The pickup head of a beach robot hangs between two fixed side plates and swings through 17.5° on a pin at each side. The head is lowered in first, so the pins must go in from outside and come out again for service.

Positions are from the side plate's outer face, inward positive.

- Side plate: steel, 4.76 thick, with a reamed 20 mm hole. Two M5 threads lie on a 36 mm circle round it, opposite each other.
- Head: a polymer bush with a 20.06 bore, from 5.3 to 26.8.
- Worst load on one pin: 2.5 kN across its axis, when the digging edge meets a stone near that end.
- Slow, occasional movement; no greasing.
- Salt water and sand.

Make 80 a year.

The plate is thin for a pin that carries its load beyond it, so the pin needs a foot. It is turned in one piece from 50.8 mm bar: a flange 5 thick on the outer face, and a pin of 19.96 reaching 30 inward, 3 past the bush. Two M5 screws through the flange hold it and stop it turning, so the movement stays in the bush.

The load acts at the bush's middle, about 11 from the plate's inner face. 2500 N × 11 mm = 28 N·m, which gives 35 MPa in the pin, against a yield of about 205 for stainless 316. That grade also stands salt water bare, and a coating would wear off in the bush. Pressure on the polymer is about 6 MPa.

The last 2 mm taper to 17.6, so that the pin finds the bush while the head is still a little out of line.

The part in build123d (millimetres):

```python
"""Pivot pin. z = 0 is the side plate's outer face; z points outward, so the brief's inward positions are negative here."""

import math
from build123d import *

CLEAR = {3: 3.4, 4: 4.5, 5: 5.5, 6: 6.6, 8: 9, 10: 11, 12: 13}


def step(origin, angle, along, across=0.0):
    """The point reached from origin by going along a line at that angle, and then to its left."""
    c, s = math.cos(math.radians(angle)), math.sin(math.radians(angle))
    return origin[0] + along * c - across * s, origin[1] + along * s + across * c


PIN_FLANGE = 5
PIN_CIRCLE = 36


def circle_of(centre, d, count, first=45):
    return [step(centre, first + k * 360 / count, d / 2) for k in range(count)]


def bosses(plane, centres, d, depth, mode=Mode.ADD):
    with BuildSketch(plane) as drawn:
        with Locations(*centres):
            Circle(d / 2)
    extrude(drawn.sketch, amount=depth, mode=mode)


def holes(plane, centres, d, depth):
    bosses(plane, centres, d, depth, Mode.SUBTRACT)


def turned(profile, at=Plane.XY, mode=Mode.ADD):
    """Revolves (radius, height) points about the normal of a plane."""
    with BuildSketch(Plane(at.origin, x_dir=at.x_dir, z_dir=-at.y_dir)) as drawn:
        Polygon(*profile, align=None)
    revolve(drawn.sketch, Axis(at.origin, at.z_dir), mode=mode)


with BuildPart() as part:
    turned([(0, -30), (8.8, -30), (9.98, -28), (9.98, 0), (25.4, 0), (25.4, PIN_FLANGE - 1), (24.4, PIN_FLANGE), (0, PIN_FLANGE)])
    holes(Plane.XY, circle_of((0, 0), PIN_CIRCLE, 2, 90), CLEAR[5], PIN_FLANGE)

result = part.part
```
